The fixed rubbing face of a motor's holding brake, which also carries the encoder's spring mount. Seen along the shaft, with angles from the horizontal:

- Four M3 screws with 5.5 mm heads clamp it on 5 mm spacers, on a 43 mm circle at 37 degrees either side of the horizontal
- Friction disc rubs between 33 and 37 mm across, pressed on with 141 N; torque 1 Nm
- A splined hub, 19 mm across, turns through the middle
- Encoder mount: two M2.5 screws, 3 mm long, on a 42 mm circle, on the vertical; arms 6 mm wide
- Leads pass above and below, beside the encoder mount
- The cover round it measures 50.6 mm inside. On the horizontal its ribs, 6.1 mm wide together, reach in to 21 mm from the axis, and this part must keep the cover from turning

8,000 a year.

Flatness matters most, because the disc rubs here and the brake's gap is measured from this face. I blank the plate from 3.5 mm mild steel S235, drill and tap it in a jig, and grind both faces, about 0.25 mm off each, to leave 3 mm. Three millimetres also give the M2.5 screws their thread.

The basic disc is 49 mm across, cut back to 41.6 mm above and below for the leads. Material returns only where a screw needs it. Ears 7 mm wide surround the four M3 holes, keep 1.9 mm of steel outside each 3.2 mm hole and stay 0.3 mm inside the cover. A 7 mm wide bar on the vertical carries the two encoder threads and leaves the leads room on both sides.

Notches 6.5 mm wide on the horizontal take the cover's ribs and stop it turning. They end 18.75 mm from the axis, just outside the friction track. The 27 mm bore clears the hub by 4 mm all round.

The model, in CadQuery:

```python
"""Brake plate."""

import math
import cadquery as cq

FRAME = 58
M3_CLOSE = 3.2
BRAKE_D = 49
BRAKE_CIRCLE = 43
CHANNEL_D, CHANNEL_ANGLE = 41.6, 72  # ways for the leads, above and below
MOUNT_ANGLE = 37
PLATE_T = 3
PLATE_BORE = 27
PLATE_CORNER_R = 1
EAR_W = 7  # round each screw; the cover's mouth passes over them
RIB_NOTCH = 6.5
RIB_NOTCH_CIRCLE = 44
TETHER_ARM_W = 6
TETHER_FEET = 42
TETHER_TURN = 90


def polar(radius, angle):
    return radius * math.cos(math.radians(angle)), radius * math.sin(math.radians(angle))


def circle_of(diameter, count, start):
    return [polar(diameter / 2, start + k * 360 / count) for k in range(count)]


def four_at(diameter, angle):
    """Four points, mirrored about x and y."""
    return [polar(diameter / 2, a) for a in (angle, 180 - angle, 180 + angle, -angle)]


BRAKE_SCREWS = four_at(BRAKE_CIRCLE, MOUNT_ANGLE)
FOOT_SCREWS = circle_of(TETHER_FEET, 2, TETHER_TURN)


def sector(outside, inside, start, size, height):
    middle, end = start + size / 2, start + size
    return (
        cq.Workplane("XY")
        .moveTo(*polar(inside / 2, start))
        .threePointArc(polar(inside / 2, middle), polar(inside / 2, end))
        .lineTo(*polar(outside / 2, end))
        .threePointArc(polar(outside / 2, middle), polar(outside / 2, start))
        .close()
        .extrude(height)
    )


def on_rim(edge):
    """Corners that stand on the disc's rim or on a channel's floor."""
    c = edge.Center()
    d = 2 * math.hypot(c.x, c.y)
    return abs(c.y) > 1 and min(abs(d - BRAKE_D), abs(d - CHANNEL_D)) < 0.01


# A disc with a channel above and below
plate = cq.Workplane("XY").circle(BRAKE_D / 2).extrude(PLATE_T)
for angle in (90, 270):
    plate = plate.cut(sector(FRAME, CHANNEL_D, angle - CHANNEL_ANGLE / 2, CHANNEL_ANGLE, PLATE_T))

notches = (
    cq.Workplane("XY")
    .pushPoints(circle_of(RIB_NOTCH_CIRCLE * 1.2, 2, 0))
    .slot2D(RIB_NOTCH_CIRCLE * 0.2 + RIB_NOTCH, RIB_NOTCH)
    .extrude(PLATE_T)
)
arm = (
    cq.Workplane("XY")
    .rect(TETHER_FEET + TETHER_ARM_W, EAR_W)
    .extrude(PLATE_T)
    .edges("|Z")
    .fillet(2)
    .rotate((0, 0, 0), (0, 0, 1), TETHER_TURN)
)
ears = cq.Workplane("XY").pushPoints(BRAKE_SCREWS).circle(EAR_W / 2).extrude(PLATE_T)

plate = (
    plate.cut(notches)
    .union(arm)
    .union(ears)
    .edges("|Z")
    .filter(on_rim)
    .fillet(PLATE_CORNER_R)
)

result = (
    plate.faces(">Z")
    .workplane(origin=(0, 0, 0))
    .hole(PLATE_BORE)
    .pushPoints(BRAKE_SCREWS)
    .hole(M3_CLOSE)
    .pushPoints(FOOT_SCREWS)
    .hole(2.5)  # M2.5
)
```
